Each wheel of a tracked robot turns on a fixed 20 mm axle, which is clamped at both ends between steel side plates by M16 nuts. Measured from the wheel's middle, the outer face of each 6204 ball bearing lies at 46 mm, the side plate's inner face at 51 mm, and the axle's 20 mm diameter ends at 50.5 mm; something must carry the nut's pull of 20 kN from the plate to the bearing's inner ring, about 28.6 mm across, without touching its seal or outer ring. It works in mud and water, and 800 are needed a year.

A plain ring does this, 5 mm long to fill the gap from bearing to plate. That is 0.5 mm longer than the axle's remaining 20 mm diameter, so the nut clamps ring and bearing and not the axle's own shoulder.

The bore is 20.1 mm, an easy slide over the axle. The outside is 28 mm, just inside the edge of the inner ring, so the seal and the outer ring run free.

Small 0.3 mm chamfers leave an end face of about 270 mm². At 20 kN that is 74 MPa, and just under 100 MPa against the side plate, whose open axle slot takes away part of the contact. Free-cutting steel bears both easily.

At 800 a year quick machining counts: the ring is drilled and bored from bar, and both ends are faced so that they are parallel and don't tilt the bearing. Zinc plating keeps off rust.

The part in build123d (millimetres):

```python
"""Axle spacer. Carries the axle nut's pull from the side plate to the bearing's inner ring. z = 0 is its end on the bearing, 46 from the wheel's middle."""

from build123d import *

WHEEL_W = 96
ARM_IN = 51
B6204 = (20, 47, 14)
WHEEL_SHOULDER = WHEEL_W / 2 - 2 - B6204[2]


def half_section(points):
    """Radii and heights of a turned piece, ready to revolve about Z."""
    with BuildSketch(Plane.XZ) as section:
        with BuildLine():
            Polyline(*points, close=True)
        make_face()
    return section.sketch


bore = 20.1
outside = 28
length = ARM_IN - WHEEL_SHOULDER - B6204[2]

with BuildPart() as ring:
    revolve(half_section([(bore / 2, 0), (outside / 2 - 0.3, 0), (outside / 2, 0.3), (outside / 2, length - 0.3), (outside / 2 - 0.3, length), (bore / 2, length)]), Axis.Z)

result = ring.part
```
